In a quadcopter's outrunner motor this piece joins the spinning magnet ring to the shaft and passes 0.67 N m to the propeller at up to 14,221 rpm. Measured up from the arm, the shaft has a 6.03 mm seat above a 7.8 mm collar that ends at 25 mm, and the propeller's 15 mm hub sits at 29.7 mm. The steel ring is 37.5 mm across and ends at 24 mm; its 34.3 mm bore has a 0.3 mm chamfer at that end. Inside it, fourteen magnets of 19 degrees each reach up to 21.5 mm and must be evenly spaced. The stator, 31 mm across, stands still inside, and its winding ends at 23.5 mm. The winding needs cooling air, and the air gap is 0.25 mm. Yearly need: 40,000.

The ring must run true to the shaft within a small part of the 0.25 mm air gap. So the shaft bore and the ring's spigot are turned in one chucking, from 7075-T6.

The spigot is 34.35 mm across, 0.05 mm larger than the ring's bore, and grips all round over 2.2 mm of height, up to the bore's chamfer. Below it, fourteen teeth 1.75 mm wide and 1.5 mm high reach down between the magnets. They space them without a jig, and the spigot's end stops them at 21.5 mm.

A 32 mm recess clears the stator by 0.5 mm all round, and its floor at 25 mm clears the winding by 1.5 mm.

The crown is milled into six spokes, 3 mm wide, with windows that run out over the rim so that air can leave sideways. The spokes rise to a 15 mm seat that matches the propeller's hub.

The part in CadQuery (millimetres):

```python
"""Bell cap. The ring is pressed onto its spigot; the magnets stop on the spigot's end, each between two teeth."""

import math
import cadquery as cq

BEARING_BORE = 6
STATOR_H = 15
STATOR_Z = 6.5
POLES = 14
BELL_D = 37.5
RING_BORE = 34.3
RING_TOP = 24
RING_PRESS = 0.05
TOOTH_W, TOOTH_H = 1.75, 1.5  # teeth of the cap, between the magnets
CAP_FLOOR, CAP_RECESS, RIM_TOP, RIM_BEVEL, SEAT_D, SEAT_Z, SEAT_H = 25, 32, 25, 1.8, 15, 29.7, 0.7
SPOKES, SPOKE_W, VENT_R, VENT_FLOOR = 6, 3, (8.5, 21), 24.8  # the windows run out over the rim
LEAD_IN = 0.3


def vent():
    """One window of the bell cap, about +x."""
    half = math.pi / SPOKES
    apex = SPOKE_W / 2 / math.sin(half)
    wedge = (
        cq.Workplane("XY", origin=(0, 0, VENT_FLOOR))
        .polyline([(apex, 0), (apex + 20, -20 * math.tan(half)), (apex + 20, 20 * math.tan(half))])
        .close()
        .extrude(SEAT_Z)
    )
    return (
        cq.Workplane("XY", origin=(0, 0, VENT_FLOOR))
        .circle(VENT_R[1])
        .circle(VENT_R[0])
        .extrude(SEAT_Z)
        .intersect(wedge)
        .edges("|Z")
        .filter(lambda e: abs(e.Center().y) > 0.1)
        .fillet(1.6)
    )


MAGNET_TOP, SPIGOT_D = STATOR_Z + STATOR_H, RING_BORE + RING_PRESS
CAP_Z = MAGNET_TOP - TOOTH_H
CROWN = [(BELL_D / 2, RIM_TOP), (BELL_D / 2 - RIM_BEVEL, RIM_TOP + RIM_BEVEL), (SEAT_D / 2 + SEAT_H, SEAT_Z - SEAT_H), (SEAT_D / 2, SEAT_Z)]

bore, rim, spigot, low = BEARING_BORE / 2, BELL_D / 2, SPIGOT_D / 2, CAP_Z
cap = (
    cq.Workplane("XZ")
    .polyline([(bore, SEAT_Z), (bore, CAP_FLOOR + LEAD_IN), (bore + LEAD_IN, CAP_FLOOR), (CAP_RECESS / 2, CAP_FLOOR), (CAP_RECESS / 2, low), (spigot - LEAD_IN, low), (spigot, low + LEAD_IN),
               (spigot, RING_TOP), (rim, RING_TOP), *CROWN])
    .close()
    .revolve(360, (0, 0, 0), (0, 1, 0))
)

teeth = (
    cq.Workplane("XY", origin=(0, 0, low))
    .polarArray(spigot, 180 / POLES, 360, POLES)
    .rect(rim, TOOTH_W)
    .extrude(TOOTH_H)
)
gaps = cq.Workplane("XY", origin=(0, 0, low)).circle(rim).extrude(TOOTH_H).cut(teeth)
cap = cap.cut(gaps)

window = vent()
for k in range(SPOKES):
    cap = cap.cut(window.rotate((0, 0, 0), (0, 0, 1), 360 * k / SPOKES))

result = cap
```
